An epoxy stator disc has to be held on a steel spindle, and the disc brakes a wind rotor. Design the metal core that the resin is cast round.

Datum: the core's lower face, which rests on a shim. The spindle's seat is 48.054 to 48.070 mm across, from 1.5 to 11.5 mm up. A parallel key, 8 mm wide with round ends, stands 3 mm out of it, from 0.3 mm up to beyond the core's top.

The resin round the core is 87 mm across and reaches from 3.8 to 11.5 mm; wires are laid over its top, so nothing may stand higher. Up to the datum's level a ring turns, from radius 36 mm outward.

The torque reaches 200 N m when a runaway rotor is braked. The winding may pass 120 °C. Quantity: 1,500 a year.

Two joints must each pass 200 N m: steel to steel, and steel to resin.

At the spindle, a 48 H7 bore gives at least 0.029 mm of interference. That is about 29 MPa of pressure on 10 mm of length, good for some 120 N m of friction. The key takes the remaining 80 N m: 3.3 kN on about 7 × 3 mm of flat flank, or 155 MPa, which S355 bears. The 66 mm outside leaves 5.7 mm of wall behind the keyway and clears the turning ring by 3 mm.

For the resin I turn a web, 84 mm across and 3 mm thick, with resin above and below it. Twelve 5 mm holes on a 75 mm circle let the resin through as pegs. Sheared at one face of the web alone, they would carry the torque at 23 MPa, before counting any bond.

It is turned from hollow bar, which wastes little on the bore. The keyway is broached right through.

The model, in OpenSCAD:

```openscad
// Stator carrier. Z = 0 is the middle of the stator disc, 13 mm above the carrier's lower face.

$fn = 192;

SET_SCREW_ANGLE = -45;
COLLAR_TOP = -13.5;
STATOR_SEAT = 48;
KEY_W = 8;
KEY_L = 18;
KEY_SUNK = 4;
KEYWAY_DEEP = 3.3;
KEY_ANGLE = SET_SCREW_ANGLE;  // in line with the spindle's flat for a set screw, opposite the winding's leads
KEY_GAP = 0.3;  // clear of the shim
SHIM_T = 0.5;
TROUGH_Z = -1.5;

// pressed on, and keyed against the braking torque
CARRIER_D = 66;
CARRIER_WEB_D = 84;
CARRIER_WEB_T = 3;
CARRIER_WEB_Z = -7;

// the resin keys through these
CARRIER_KEYS = 12;
CARRIER_KEY_D = 5;
CARRIER_KEY_PCD = 75;
CARRIER_Z = COLLAR_TOP + SHIM_T;

BOTTOM_CHAMFER = 0.5;
TOP_CHAMFER = 0.3;
eps = 0.01;

web_top = CARRIER_WEB_Z + CARRIER_WEB_T;

module body() {
    rotate_extrude()
        polygon([
            [STATOR_SEAT / 2 + BOTTOM_CHAMFER, CARRIER_Z],
            [CARRIER_D / 2, CARRIER_Z],
            [CARRIER_D / 2, CARRIER_WEB_Z],
            [CARRIER_WEB_D / 2, CARRIER_WEB_Z],
            [CARRIER_WEB_D / 2, web_top],
            [CARRIER_D / 2, web_top],
            [CARRIER_D / 2, TROUGH_Z],
            [STATOR_SEAT / 2 + TOP_CHAMFER, TROUGH_Z],
            [STATOR_SEAT / 2, TROUGH_Z - TOP_CHAMFER],
            [STATOR_SEAT / 2, CARRIER_Z + BOTTOM_CHAMFER]
        ]);
}

module carrier_holes() {
    for (k = [0 : CARRIER_KEYS - 1])
        rotate([0, 0, 360 * k / CARRIER_KEYS])
            translate([CARRIER_KEY_PCD / 2, 0, CARRIER_WEB_Z - eps])
                cylinder(d = CARRIER_KEY_D, h = CARRIER_WEB_T + 2 * eps);
}

module keyway() {
    rotate([0, 0, KEY_ANGLE])
        translate([STATOR_SEAT / 2 - KEY_SUNK, -KEY_W / 2, CARRIER_Z + KEY_GAP - KEY_L / 2])
            cube([KEY_SUNK + KEYWAY_DEEP, KEY_W, 2 * KEY_L]);
}

difference() {
    body();
    carrier_holes();
    keyway();
}
```
